Seen from a slit about 60 mm away, this part is the fine upright line that a compass user lays on a distant target, for a bearing good to 2 degrees. It spans two posts of 1.5 mm diameter, 52.4 mm apart, under the ceiling of a zinc lid, and must run straight along the line through their centres across a 27 x 6 mm opening; each post has a 3 mm head that traps it against the ceiling, and a lens comes within 2.4 mm of that ceiling. The lid goes from -30 to +60 °C in wet air near a magnetic needle, and 120,000 are made a year.

Nickel silver wire resists damp and is not magnetic. At 0.4 mm it covers 0.4 / 60 rad, or about 0.4 degrees, which is fine against a 2 degree target yet still stiff enough to form hooks.

Each end first turns 60 degrees aside and then 180 degrees back round its post. This brings the hook's centre onto the line of the straight part, so the wire pulls through the posts' centres. The hooks have an inside radius of 0.8 mm, to fit posts of 0.75 mm radius, and stay under the 3 mm heads.

The wire has to be fixed under tension. From +20 to -30 °C the zinc shrinks more, by about 11 x 10⁻⁶ x 52.4 x 50 = 0.03 mm, and a slack wire would bow. With its hooks 52.4 mm apart like the posts, it would be slack even at +20 °C: the 0.05 mm of play at each post would leave it 0.1 mm too long to pull. So the hooks are formed 52.2 mm apart. The posts then stretch wire and hooks by 0.1 mm, of which 0.07 mm is left at -30 °C.

The part in FreeCAD (millimetres):

```python
"""Sighting wire."""

from math import sqrt
import FreeCAD as App
import Part
from FreeCAD import Vector

WIRE_SPAN = 52.2  # hook centres of the free wire; posts 52.4 apart stretch it
WIRE_D = 0.4
HOOK_R = 1


def wire_path():
    """Centre line of the sighting wire, hooked round both rivets."""
    hook = WIRE_SPAN / 2
    reach = hook - sqrt(3) * HOOK_R
    dx = sqrt(3) / 2 * HOOK_R
    dy = HOOK_R / 2
    curves = [
        Part.Arc(
            Vector(-hook - dx, dy, 0),
            Vector(-hook - dy, -dx, 0),
            Vector(-reach - dx, -dy, 0),
        ),
        Part.Arc(
            Vector(-reach - dx, -dy, 0),
            Vector(-reach - dy, dx - HOOK_R, 0),
            Vector(-reach, 0, 0),
        ),
        Part.LineSegment(Vector(-reach, 0, 0), Vector(reach, 0, 0)),
        Part.Arc(
            Vector(reach, 0, 0),
            Vector(reach + dy, HOOK_R - dx, 0),
            Vector(reach + dx, dy, 0),
        ),
        Part.Arc(
            Vector(reach + dx, dy, 0),
            Vector(hook + dy, dx, 0),
            Vector(hook + dx, -dy, 0),
        ),
    ]
    return Part.Wire([curve.toShape() for curve in curves])


path = wire_path()
first = path.Edges[0]
start = first.valueAt(first.FirstParameter)
tangent = first.tangentAt(first.FirstParameter)
profile = Part.Wire(Part.makeCircle(WIRE_D / 2, start, tangent))
wire = path.makePipeShell([profile], True, False)

result = wire
Part.show(result)
```
